The pump in our ice maker sends water up a hose outside the freezing chamber, and something has to turn it through the chamber wall into the water tray. Take as datum the point where the hose's vertical axis meets the axis of the wall's hole.

The hole is 8 mm in diameter. Its outer seat, a flat boss 12 across, is 6.5 inward of the datum, and the wall ends 14.7 inward. The tray's end wall stands from 22 to 24 inward, its rim 15 lower, and all the water must land beyond it. The silicone hose has a 6 mm bore and comes from below. A two-pin probe in a 5.6 mm soft bung goes in from above; its pins reach 9 below the bung's shoulder and must sit in the stream. There is 10 of room outward, up to the end of the handle's pivot, and 16 upward.

Flow is up to 1.5 L/min of drinking water, and a leak would drip into the machine room. Quantity: 200,000 a year.

One ABS moulding does the turn: a vertical riser 9 mm across and a horizontal spout of 7.9 mm that slips into the wall's hole. The spout ends 29 mm inward, 5 past the inner face of the tray's end wall. A flange 12 across sits on the boss and takes the glue.

The hose pushes onto a plain spigot, 6.8 mm at its tip and 10 long, which stretches the 6 mm bore by 13% or more. A parting line along it would be a leak path, so a separate slide forms the spigot all round. The rest of the mould parts through both bores, and two more slides core them.

The riser's top is a 5 mm bore, 9 above the datum, so the bung is squeezed by 0.6 and the probe's pins end level with the spout. The narrowest bore is about 3.9 mm, or 12 mm², where 1.5 L/min runs at about 2 m/s.

The part in OpenSCAD (millimetres):

```openscad
// Nozzle.

$fn = 96;

DRAFT = 0.7;
THIN = 2;
SPIGOT_D = 6.8;
SPIGOT_L = 10;
SEAT_X = 90.5;
NOZZLE = [97, 44, 243];
SPOUT_D = 8;
SPOUT_X = 68;
PROBE_D = 5;
RISER_D = 9;
RISER_H = 9;

reach = NOZZLE.x - SPOUT_X;
eps = 0.01;

// change of radius over a drafted length
function draft(length) = length * tan(DRAFT);

module spigot() {
    chamfer = 0.5;
    translate([0, 0, -RISER_H - SPIGOT_L])
        rotate_extrude()
            polygon([
                [0, 0],
                [SPIGOT_D / 2 - chamfer, 0],
                [SPIGOT_D / 2 + draft(chamfer), chamfer],
                [SPIGOT_D / 2 + draft(SPIGOT_L + eps), SPIGOT_L + eps],
                [0, SPIGOT_L + eps]
            ]);
}

module riser() {
    cylinder(d = RISER_D, h = 2 * RISER_H, center = true);
}

module spout() {
    translate([-reach, 0, 0])
        rotate([0, 90, 0])
            cylinder(r = SPOUT_D / 2 - 0.05, h = reach);
}

module seat() {
    translate([SEAT_X - NOZZLE.x, 0, 0])
        rotate([0, 90, 0])
            cylinder(r = SPOUT_D / 2 + THIN, h = 1.5);
}

module spout_bore() {
    translate([-reach - eps, 0, 0])
        rotate([0, 90, 0])
            cylinder(r1 = 5 / 2 + draft(eps), r2 = 5 / 2 - draft(reach), h = reach + eps);
}

module probe_bore() {
    translate([0, 0, RISER_H - 12])
        cylinder(d = PROBE_D, h = 12 + eps);
}

module riser_bore() {
    length = 2 * RISER_H + SPIGOT_L + eps;
    translate([0, 0, RISER_H - length])
        cylinder(r1 = 4.6 / 2 - draft(length), r2 = 4.6 / 2, h = length);
}

difference() {
    union() {
        riser();
        spigot();
        spout();
        seat();
    }
    spout_bore();
    probe_bore();
    riser_bore();
}
```
